Two of these pieces carry a sliding gate under the sloping floor of a screw hopper. Positions are up the slope from the floor's lip and sideways from the gate's middle.

1. Gate: stainless, 3 mm thick, 170 wide and 154 long. Shut, it lies from 10 to 164 mm up the slope, and a tongue 150 wide runs on from its lower end to 1.5 mm past the lip. It opens by 88 mm and must stop at both ends.
2. It is pushed open by hand and must slide shut by its own 0.6 kg, at 36 degrees.
3. Fixing points: M4 studs at 21, 131 and 241 mm, 92 mm to each side, standing 16 mm out of the floor. Lock nuts are 5 mm high.
4. On one side a wall hangs down 100 mm from the middle.
5. Load: 14,100 mm² x 0.0094 MPa of screws and 6 N of gate, so 70 N a side.
6. Dry, with zinc dust. 300 a year; one shape should serve both sides.

The gate has to slide unlubricated and fall shut at 36 degrees, so friction must stay below tan 36 = 0.73. Acetal on stainless is far below that, and needs no grease that would catch dust.

Each runner is a bar 254 x 23 x 8 mm with a rebate milled along its inner edge. The rebate is 3.6 mm deep, which gives the 3 mm gate 0.6 of play, with as much at its side. The gate rests on a ledge 9 mm wide. Over its length that is 70 / (9 x 154) = 0.05 MPa.

The rebate is 242 mm long: 154 of gate and 88 of travel. Its closed ends are the stops, so no others are needed. The runners' inner sides are 76 mm from the middle, so the gate's tongue passes between them with 1 mm on each side.

The runner's outer side is 99 mm from the middle, 1 mm short of the wall. With 8 mm of thickness and a nut of 5, the 16 mm studs are long enough. The three 4.5 mm holes are symmetrical along the bar, so the same piece, turned round, fits the other side.

CAD program (OpenSCAD, mm):

```openscad
// Gate runner. The ends of its rebate stop the gate.
// x = 0 is the bar's middle, 131 up the slope from the lip, and -x points up the slope;
// y = 0 is the gate's middle, and z = 0 the floor's underside. Only GATE_X counts from the lip.

$fn = 96;
eps = 0.01;

// Evenly spaced about zero.
function row(count, pitch) = [for (k = [0 : count - 1]) (k - (count - 1) / 2) * pitch];

HOPPER_T = 2;
GATE_X = [-164, -10];
GATE_W = 170;
GATE_T = 3;
GATE_TRAVEL = 88;
GATE_PLAY = 0.6;
RUNNER_Y = [76, 99];
RUNNER_L = 254;
RUNNER_T = 8;
RUNNER_STUD_X = row(3, 110);
RUNNER_STUD_Y = 92;
STUD_D = 4;
GATE_STUD_L = 18;

CLEARANCE = [[3, 3.4], [4, 4.5], [5, 5.5], [6, 6.6]];

module rounded(u0, u1, v0, v1, radius) {
    offset(r = radius) offset(delta = -radius)
        translate([u0, v0]) square([u1 - u0, v1 - v0]);
}

half = (GATE_X[1] - GATE_X[0] + GATE_TRAVEL) / 2;

difference() {
    translate([-RUNNER_L / 2, RUNNER_Y[0], -RUNNER_T])
        cube([RUNNER_L, RUNNER_Y[1] - RUNNER_Y[0], RUNNER_T]);

    translate([0, 0, -GATE_T - GATE_PLAY])
        linear_extrude(GATE_T + GATE_PLAY + eps)
            rounded(-half, half, 0, GATE_W / 2 + GATE_PLAY, 3);

    for (x = RUNNER_STUD_X)
        translate([x, RUNNER_STUD_Y, HOPPER_T - GATE_STUD_L])
            cylinder(d = lookup(STUD_D, CLEARANCE), h = GATE_STUD_L);
}
```
